The three power leads of a 48 V vehicle motor, 40 A and 80 A at peak, need a terminal block on the motor's flank. The flank is a smooth cylinder of 124 mm diameter. Two M5 threads in it take the block, 28 mm either side of the block's middle and 14.5 mm off it along the motor axis. The terminals are brass M8 hexagon bolts with heads 13 mm across flats and 5.3 mm high; each takes 16 mm washers and a lug 15 mm wide. Fitters tighten the nuts with one spanner, so the bolts must not turn, and no bolt may touch the motor body. The motor gets hot. Keep within 60 mm along the axis and 90 mm across. Volume is 400 a year.

The block has to insulate, stay hard on a hot motor and hold a bolt under nut torque. Moulded bakelite does all three, where a common thermoplastic would creep under the nuts.

It is 42 by 74 mm, hollowed underneath to sit on the cylinder, with its face 69 mm from the motor's axis. Each bolt head sits in a hexagon pocket 13.2 mm across flats, open toward the motor, under a 3 mm floor. The pocket stops it turning.

The outer bolts, 27 mm off the middle, clear the curved body by about 2 mm. In the middle the cylinder stands highest, and a head at the same level would end at 60.7 mm, inside the 62 mm radius. So the middle terminal stands on a tower 8 mm higher. The outer two are also shifted 10 mm along the axis, which gives the lugs room.

Flanks and holes are tapered for release from the mould.

CAD program (build123d, mm):

```python
"""Terminal block."""

from build123d import *

DRAFT = 1
CLEARANCE = {3: 3.4, 4: 4.5, 5: 5.5, 8: 9}
BODY_D = 124
BLOCK_L = 42
BLOCK_W = 74
BLOCK_FACE = 69
TOWER_W = 22
TOWER_H = 8
STUD_M, STUD_Y, STUD_Z, STUD_FLOOR, STUD_POCKET_AF = 8, 27, 10, 3, 13.2  # the heads stay 2 clear of the body, and each stud has room for the vehicle's lug
STUDS = [(BLOCK_FACE, STUD_Y, STUD_Z), (BLOCK_FACE + TOWER_H, 0, 0), (BLOCK_FACE, -STUD_Y, STUD_Z)]
BLOCK_M = 5
BLOCK_SCREW_Y = 28
BLOCK_SCREW_Z = -14.5
DOWN = (Align.CENTER, Align.CENTER, Align.MAX)


def hexagon(across_flats, plane=Plane.XY):
    with BuildSketch(plane) as sketch:
        RegularPolygon(across_flats / 2, 6, major_radius=False)
    return sketch.sketch


def flank(x, y=0, z=0):
    """A plane on the motor's terminal side, x from its axis, facing outward."""
    return Plane((-x, y, z), (0, 0, 1), (-1, 0, 0))


def block_body():
    with BuildPart() as block:
        for face, width, height in ((BLOCK_FACE, BLOCK_W, BLOCK_FACE / 3), (BLOCK_FACE + TOWER_H, TOWER_W, TOWER_H)):
            with BuildSketch(flank(face - height)):
                Rectangle(BLOCK_L - (2 if width == TOWER_W else 0), width)
            extrude(amount=height, taper=DRAFT)
    return block.part


def block_holes():
    """Hexagon pockets that keep the studs from turning, and the holes of studs and screws."""
    with BuildPart() as holes:
        for face, y, z in STUDS:
            loft([hexagon(STUD_POCKET_AF, flank(face - STUD_FLOOR, y, z)), hexagon(STUD_POCKET_AF + 0.6, flank(face - 20, y, z))])
            with Locations(flank(face, y, z)):
                Cone(STUD_M / 2 + 0.3, STUD_M / 2 + 0.2, STUD_FLOOR, align=DOWN)
        with Locations(*[flank(BLOCK_FACE, side * BLOCK_SCREW_Y, BLOCK_SCREW_Z) for side in (1, -1)]):
            Cone(CLEARANCE[BLOCK_M] / 2 + 0.3, CLEARANCE[BLOCK_M] / 2, 18, align=DOWN)
    return holes.part


with BuildPart() as block:
    add(block_body())
    Cylinder(BODY_D / 2, 2 * BLOCK_L, mode=Mode.SUBTRACT)
    add(block_holes(), mode=Mode.SUBTRACT)

result = block.part
```
